- Insulates the copper coils from the steel in one slot of a motor's stator.
- Datum: the motor's axis. Twelve slots lie between parallel-sided teeth 8.5 mm wide, 30 degrees apart. Measured along a tooth, a slot runs from 31.5 mm (behind the tooth's shoe) to 43.5 mm. Its bottom is square to each tooth, and its corners are cut by 0.35 mm.
- The slot opens to the bore through a mouth 3 mm wide, which must stay free for winding.
- The steel stack is 60 mm long. A 3 mm insulating plate with the same slot lies on each end.
- Up to 380 V between copper and steel. The wire is wound in place and pulls on the liner, then everything is varnished.
- It slides in from one end before winding.
- After winding, a PET wedge 0.55 mm thick slides in on top of the liner's lips and shuts the mouth from inside the slot. It is a tee: its stem parts the two coils in the slot, and ends 0.1 mm short of the bottom of a liner that fills the slot.
- 240,000 a year.

The liner has to cover every steel face that the wire can touch, and stay put while the coils are wound. I extrude a PET profile in the slot's own shape and saw it off. It needs no folding at the machine, and its two lips turn in behind the tooth shoes, so the wire can't pull it out. The lips stop at the edges of the 3 mm mouth. The mouth's own sides stay bare, and it is the wedge that keeps the finished coils off them.

The wall is 0.55 mm. At 380 V that is under 0.7 kV/mm, far below what PET withstands, and the thickness lets the section keep its shape. Inside corners have a radius of 0.3 mm and outside ones 0.85 mm, which clears the 0.35 mm cuts in the slot's corners.

It is 66 mm long: the stack plus both end plates. So no joint between liner and plate lies over bare steel.

Along the tooth the liner's outside is 11.8 ± 0.1 mm high, in a slot of 12 mm. At the slot's exact size it would have no room to slide in: a profile that comes out 0.1 mm too high would jam between the shoes and the slot's bottom. The 0.2 mm comes off at the bottom, so the lips still lie against the shoes. Sideways the liner needs no such room, since it is open at the mouth and its sides spring in.

With the wall at 0.55 mm, the height inside is up to 0.3 mm less than in a liner that fills the slot. The wedge's stem is made for that full height, with only 0.1 mm to spare. So I ask the wedge's designer to make the stem 0.3 mm shorter, or the wedge won't slide in. The gap under it is then about 0.1 to 0.3 mm, too narrow for the 0.9 mm wire.

The model, in CadQuery:

```python
"""Slot liner."""

import math
import cadquery as cq

SHEET = 0.5
SHEETS = 120
STACK = SHEET * SHEETS
SLOTS = 12
TOOTH_W = 8.5
TIP_U = 31.5
SLOT_U = 43.5
SLOT_MOUTH = 3
LINER_T = 0.55
LINER_R = 0.3
LINER_PLAY = 0.2  # room to slide in, left at the slot's bottom
END_PLATE = 3
LINER_L = STACK + 2 * END_PLATE


def polar(r, angle):
    return r * math.cos(math.radians(angle)), r * math.sin(math.radians(angle))


def turned(point, angle):
    c, s = polar(1, angle)
    return point[0] * c - point[1] * s, point[0] * s + point[1] * c


HALF_SLOT = math.radians(180 / SLOTS)


def by_tooth(u, v):
    """A point of the slot's upper half, given along and across its tooth."""
    return turned((u, -v), 180 / SLOTS)


def on_shoe(u, y):
    """The point of the slot that lies u along the tooth and y off the slot's middle."""
    return (u - y * math.sin(HALF_SLOT)) / math.cos(HALF_SLOT), y


def mirrored(half):
    return [*half, *[(x, -y) for x, y in half[::-1] if abs(y) > 1e-6]]


def liner_outline(inset):
    """The liner's run round the slot, inset from its outside: from the mouth, behind the shoe, up the tooth and, with play, over the bottom."""
    flank, bottom = TOOTH_W / 2 + inset, SLOT_U - LINER_PLAY - inset
    return mirrored([on_shoe(TIP_U + inset, SLOT_MOUTH / 2), by_tooth(TIP_U + inset, flank), by_tooth(bottom, flank), on_shoe(bottom, 0)])


def round_bends(body, run, r):
    """Round the upright edges at a run's corners, all but its two ends."""
    bends = [cq.Vector(x, y, LINER_L / 2) for x, y in run[1:-1]]
    return (
        body.edges("|Z")
        .filter(lambda e: any((e.Center() - p).Length < 1e-3 for p in bends))
        .fillet(r)
    )


outside, inside = liner_outline(0), liner_outline(LINER_T)

liner = cq.Workplane("XY").polyline([*outside, *inside[::-1]]).close().extrude(LINER_L)
liner = round_bends(liner, outside, LINER_R + LINER_T)
liner = round_bends(liner, inside, LINER_R)

result = liner
```
